We need the main tube of the supply bar in a rack cooling manifold. It feeds 17 branches.

Heights are from the foot of the closed bar, which is 820 mm long including a 9 mm plate at each end.
- Branch bosses: spigot 15.9, rim 23 across, in one row from 44.45 up at 44.45 pitch.
- Main port: on the left side as you face that row, away from the return bar, centred at 44; foot 53.8 across, throat 38.
- Mounting pads, 32 wide, sit opposite the bosses.
- The return bar's face is 34 from this tube's centre line.

It carries 19.2 l/min of glycol and water at 65 °C and 10 bar. It must take no set at 16 bar and not burst at 30. No copper alloy, aluminium or plain steel. Everything is welded on. Keep it light and cheap; 500 a year.

The welded neighbours need flats, so I use a rectangular stock section in 304: 70 x 40 x 4 with R8 corners. Its wide side has a flat of 54 for the port's foot of 53.8, and its narrow side a flat of 24 for the boss rims of 23. At 40 wide it leaves 14 to the return bar.

Pressure sets the wall. As a closed frame, the middle of the wide side sees about 170 MPa at 16 bar, against a yield of 205. The corners are nearer to yield, so the 16 and 30 bar cases go to test. Flow is no issue: 320,000 mm³/s over 1,970 mm² is 0.16 m/s.

The tube is sawn to 820 − 18 = 802. Its 16 mm branch holes, 0.1 over the spigots, are drilled and the 38 port is cut in one jig, which holds the pitch. The pads overhang the narrow flat by 4 a side, and their welds fill the flare of the corners.

The part in CadQuery (millimetres):

```python
"""Supply tube. It lies along y, and the brief's heights are y: 0 is the foot of the closed bar, so the tube starts at 9. The branches face +z."""

import cadquery as cq

U = 44.45  # branch pitch: one unit of a 19 inch rack
BAR_W = 40  # cold-formed stainless hollow section, 70 x 40 x 4
CORNER = 2  # its outside radius, in walls: R8, and R4 inside
SUPPLY_WALL = 4
END_T = 9
FAR_END = 820
height = 70
near_end = 0
first = U
branches = 17
port_y = 44
throat = 38
BRANCH_HOLE = 16

branch_ys = [first + k * U for k in range(branches)]
y0, y1 = near_end + END_T, FAR_END - END_T
corner_r = CORNER * SUPPLY_WALL

bore = (
    cq.Workplane("XZ", origin=(0, y0, 0))
    .rect(BAR_W - 2 * SUPPLY_WALL, height - 2 * SUPPLY_WALL)
    .extrude(y0 - y1)
    .edges("|Y")
    .fillet(corner_r - SUPPLY_WALL)
)
branch_holes = (
    cq.Workplane("XY", origin=(0, 0, height / 2))
    .pushPoints([(0, y) for y in branch_ys])
    .circle(BRANCH_HOLE / 2)
    .extrude(-2 * SUPPLY_WALL)
)
port_hole = (
    cq.Workplane("YZ", origin=(-BAR_W / 2, port_y, 0))
    .circle(throat / 2)
    .extrude(2 * SUPPLY_WALL)
)
tube = (
    cq.Workplane("XZ", origin=(0, y0, 0))
    .rect(BAR_W, height)
    .extrude(y0 - y1)
    .edges("|Y")
    .fillet(corner_r)
    .cut(bore)
    .cut(branch_holes)
    .cut(port_hole)
)

result = tube
```
